Dust and hose water must be kept out of a contactor at the joint between its flat steel floor and its plastic housing, both about 65 mm across. When riveted, hard parts inside hold the two faces 1.5 mm apart, give or take 0.3 mm. The housing's inner sealing land is 2 mm wide and runs at 22 to 24 mm from the axis, with two opposite lobes reaching out to 28 mm. Inside the joint lies a plastic seat 34 mm across; six 2.5 mm rivets pass through on a 58 mm circle, the first 30 degrees from one lobe. In line with that lobe, a ridge on the floor reaches in to 31.4 mm from the axis and is 4.7 mm wide at the flange's edge. Yearly need: 200,000.

Cork-rubber sheet, 2 mm thick, is squeezed by 0.5 mm, or 25%. With the joint's scatter the squeeze runs from 0.2 to 0.8 mm, so some units will seal on as little as 10%; that needs a leak test.

The ring is cut on a steel-rule die, which wants wide webs. It runs from a 35 mm bore, 0.5 mm clear of the seat all round, to 65 mm outside. The 3 mm rivet holes leave 2 mm of material to the outer edge.

A round notch of 4 mm radius clears the ridge. It reaches in to 31 mm from the axis, so 3.1 mm of gasket remains between it and the lobe's sealing land, and the seal is not broken.

The model, in FreeCAD:

```python
"""Gasket."""

import math

import FreeCAD as App
import Part
from FreeCAD import Vector

gasket_t = 2
gasket_hole = 3
gasket_bore, gasket_notch_r, gasket_notch_x = 35, 4, 35  # the notch clears the floor's ridge
rivet_count, rivet_circle, rivet_start = 6, 29, 30  # evenly spaced
flange_r = 32.5

notch = Part.makeCylinder(gasket_notch_r, gasket_t, Vector(gasket_notch_x, 0, 0))
bore = Part.makeCylinder(gasket_bore / 2, gasket_t)

rivet_holes = []
for i in range(rivet_count):
    angle = math.radians(rivet_start + i * 360 / rivet_count)
    center = Vector(rivet_circle * math.cos(angle), rivet_circle * math.sin(angle), 0)
    rivet_holes.append(Part.makeCylinder(gasket_hole / 2, gasket_t, center))

gasket = Part.makeCylinder(flange_r, gasket_t).cut([bore, notch] + rivet_holes).removeSplitter()

result = gasket
Part.show(result)
```
